- Job: carries a satellite receiver with compass on top of a thin mast.
- Receiver: 46 mm round, 21 g, with a flat underside 34 mm across. It is stuck on with double-sided tape.
- Mast: 4 mm round rod, on the receiver's centre line. Its end stops 3 mm short of the receiver's underside. The joint is permanent.
- The receiver must sit square to the mast.
- Rough landings reach 5 g, about 1 N from the receiver.
- Nothing magnetic, because of the compass.
- One is needed. It is used outdoors in dry weather.

A flat face square to a bore is a lathe job, done from one bar of 6061-T6, which doesn't disturb the compass. Tumbling takes off the sharp edges.

The flange is 24 mm across, inside the receiver's 34 mm flat, and gives the tape about 450 mm² for a load of 1 N. It is 1.5 mm thick. The boss behind it is 7 mm across, and the whole cap is 10 mm high.

The bore is 4.1 mm and 7 mm deep, so 3 mm of solid metal stays under the receiver and the rod has a bottom to seat on. It leaves 0.05 mm all round for glue, over about 88 mm² of rod. A countersink at the mouth leads the rod in and catches surplus glue.

The model, in FreeCAD:

```python
"""Mast cap. Stands on the face that carries the puck."""

import FreeCAD as App
import Part
from FreeCAD import Vector

CAP_D, CAP_T, CAP_BOSS_D, CAP_H, CAP_BORE = 24, 1.5, 7, 10, 7
MAST_SEAT_D = 4.1

cap = Part.makeCylinder(CAP_D / 2, CAP_T)
cap = cap.fuse(Part.makeCylinder(CAP_BOSS_D / 2, CAP_H)).removeSplitter()
cap = cap.makeChamfer(0.5, [e for e in cap.Edges if abs(e.CenterOfMass.z - CAP_H) < 1e-4])

top, down = Vector(0, 0, CAP_H), Vector(0, 0, -1)
bore = Part.makeCylinder(MAST_SEAT_D / 2, CAP_BORE, top, down)
countersink = Part.makeCone(MAST_SEAT_D / 2 + 0.3, MAST_SEAT_D / 2, 0.3, top, down)
cap = cap.cut(bore).cut(countersink).removeSplitter()

result = cap
Part.show(result)
```
